We need 80 hollow motor shafts a year for a robot arm's joints. The shaft carries the magnets and drives a reducer at up to 2,500 rpm. Positions are along the axis from the joint's mounting face, positive toward the reducer.

- Two ball bearings, bore 25, width 7: from -38 to -31 and from -4 to 3. A spring pushes the rear one forward, and the shaft passes this preload to the front one.
- Magnet ring, bore 27.56, from -29 to -5.
- Brake hub, from -48.5 to -41, and the reducer's wave generator, from 6 to 13. Both have a bore of 24.98 with a flat 12 from the axis.
- Encoder ring, bore 25.06, from -54.5 to -53.
- A cable tube 21 across passes through the whole shaft and turns a hundred times slower. They must not touch.
- Torque: 1.1 N m from the motor at peak, 1.2 N m from the brake.

Space sets this shaft, not strength. The bearings allow 25 outside and the cable tube takes 21 inside. A bore of 22 leaves 0.5 all round the tube and a wall of 1.5. Under 1.2 N m the shear stress at the flats is only 1,200 / (2 x 434 x 1) = 1.4 MPa.

I choose C45 steel because it grows with the steel bearing rings as the motor warms, and its journals can be ground. Both are turned in one chucking so that they run true.

Between the bearings a 27.5 collar, 27 long, gives each inner ring a shoulder 1.25 high, so the preload passes through the shaft. The magnet ring is glued on the same collar, with a 0.06 gap.

The hubs are pressed on with 0.02, and 0.5 mm flats carry their torque. The flats stop 3 mm short of each bearing and leave 1 mm of wall. Both ends are chamfered to start the hubs. The shaft is blackened against rust.

The part in build123d (millimetres):

```python
"""Rotor shaft 25."""

import math
from dataclasses import dataclass
from build123d import *

CUT = Mode.SUBTRACT


def outline(corners, plane=Plane.XY):
    """A face through corners (u, v) or (u, v, radius)."""
    points, marks = [Vector(*c[:2]) for c in corners], []
    for k, corner in enumerate(corners):
        here, radius = points[k], corner[2] if len(corner) > 2 else 0
        back, on = (points[k - 1] - here).normalized(), (points[(k + 1) % len(points)] - here).normalized()
        if radius:
            half = math.radians(back.get_angle(on)) / 2
            crown = here + (back + on).normalized() * (radius / math.sin(half) - radius)
            marks.append([here + back * (radius / math.tan(half)), crown, here + on * (radius / math.tan(half))])
        else:
            marks.append([here])
    edges = []
    for mark, following in zip(marks, marks[1:] + marks[:1]):
        if len(mark) == 3:
            edges.append(Edge.make_three_point_arc(*mark))
        if (mark[-1] - following[0]).length > 1e-6:
            edges.append(Edge.make_line(mark[-1], following[0]))
    face = Face(Wire(edges))
    return plane * (face if face.normal_at().Z > 0 else -face)


def bolt_circle(diameter, count, z=0, first=0, centre=(0, 0)):
    return [polar(diameter / 2, first + 360 * k / count, z, centre) for k in range(count)]


def polar(radius, angle, z=0, centre=(0, 0)):
    return centre[0] + radius * math.cos(math.radians(angle)), centre[1] + radius * math.sin(math.radians(angle)), z


def pair(half, middle=0):
    return middle - half, middle + half


def block(xs, ys, zs, radius=0, mode=Mode.ADD):
    """A box between two x, two y and two z, its upright edges rounded."""
    corners = [(xs[0], ys[0], radius), (xs[1], ys[0], radius), (xs[1], ys[1], radius), (xs[0], ys[1], radius)]
    extrude(outline(corners, Plane.XY.offset(min(zs))), abs(zs[1] - zs[0]), mode=mode)


def turned(profile, frame=Location(), mode=Mode.ADD):
    """Revolves (diameter, z) corners about the frame's z axis; a third number is a corner's radius."""
    section = outline([(c[0] / 2, *c[1:]) for c in profile], Plane.XZ)
    add(frame * Solid.revolve(section, 360, Axis.Z), mode=mode)


@dataclass(frozen=True)
class Size:
    """One size of joint drive, named after its strain wave gear."""
    name: int
    barrel: float
    flange: tuple  # diameter, thickness on the can, thickness on the gear
    bolts: tuple  # circle, count, thread, length
    gear: tuple  # diameter, length
    out_bolts: tuple  # circle, count, thread, length
    web: float
    can: float
    stator: tuple  # outside, bore, length
    bearing: tuple  # number, bore, outside, width
    cable_bore: float
    brake: tuple  # length, N m, thread, screw length
    plug: str
    grams: tuple  # gear, stator, rotor, brake

    rating: tuple  # of the gear, N m: rated, average limit, repeated peak
    bundle: float  # the sleeved bus that passes through it

    hub_bore = property(lambda s: s.flange[0] + 0.6)
    cup = property(lambda s: round(2.54 * s.name) + 1)  # the size is the pitch diameter in tenths of an inch
    cup_depth = property(lambda s: round(3 + 0.55 * s.name))
    out_z = property(lambda s: s.flange[1] + s.gear[1])
    shaft = property(lambda s: s.bearing[1])
    pilot = property(lambda s: s.cable_bore + 7)
    plate_z = property(lambda s: s.flange[1] - s.bearing[3])
    stator_z = property(lambda s: s.plate_z - 1 - s.stator[2])
    wall_z = property(lambda s: s.stator_z - 2)
    can_z = property(lambda s: s.wall_z - s.bearing[3] - 2.5)
    brake_z = property(lambda s: s.can_z - s.brake[0])
    board_z = property(lambda s: s.brake_z - 5.5)
    slim = property(lambda s: s.can - s.stator[0] < 4)  # its can is bored straight, and the bearing plate's collar sits on the can's face
    pin = property(lambda s: s.bolts[2])  # a dowel in the gear's case clocks the drive in its seat, one in its output clocks the next link
    rim = property(lambda s: min(s.can / 2 - 4.2, (s.stator[0] - s.brake[2]) / 2))  # radius of the rear screws and leads

    def seat_screws(self, z):
        return bolt_circle(*self.bolts[:2], z, 180 / self.bolts[1])

    def out_screws(self, z):
        return bolt_circle(*self.out_bolts[:2], z)

    def seat_pin(self, z):
        return [polar(self.bolts[0] / 2, 180, z)]

    def out_pin(self, z):
        return [polar(self.out_bolts[0] / 2, 180 / self.out_bolts[1], z)]

    def rear_screws(self, z):
        return [polar(self.rim, angle, z) for angle in (48, 132, 255)]


LARGE = Size(25, 92, (85, 3, 15), (79, 10, 3, 25), (73, 37), (42, 6, 5, 12), 6, 66, (60, 37, 24), (6805, 25, 37, 7), 19, (12, 1.2, 3, 25), "Nano-Fit 2x3",
             (1200, 260, 70, 210), (47, 75, 110), 3.3)
WAVE_Z = (3, 10)  # the wave generator, from the gear's seat
DISC_Z = (-8, -0.5)  # the brake disc's hub, from the can's end
SHAFT_FLAT = 0.5


def shaft_flat(s, zs, mode=Mode.ADD):
    """The flat that carries the rotor's torque: cut from the shaft, left standing in a hub."""
    block((s.shaft / 2 - SHAFT_FLAT, s.shaft / 2), pair(math.sqrt(s.shaft * SHAFT_FLAT)), zs, mode=mode)


s = LARGE

z0, z1, bore = s.brake_z - 2, s.flange[1] + WAVE_Z[1], s.cable_bore + 3
with BuildPart() as part:
    turned([(bore, z0), (s.shaft - 0.8, z0), (s.shaft, z0 + 0.4), (s.shaft, s.wall_z), (s.shaft + 2.5, s.wall_z), (s.shaft + 2.5, s.plate_z),
            (s.shaft, s.plate_z), (s.shaft, z1 - 0.4), (s.shaft - 0.8, z1), (bore, z1)])
    shaft_flat(s, (z0, s.can_z + DISC_Z[1]), CUT)
    shaft_flat(s, (s.flange[1] + WAVE_Z[0], z1), CUT)

result = part.part
```
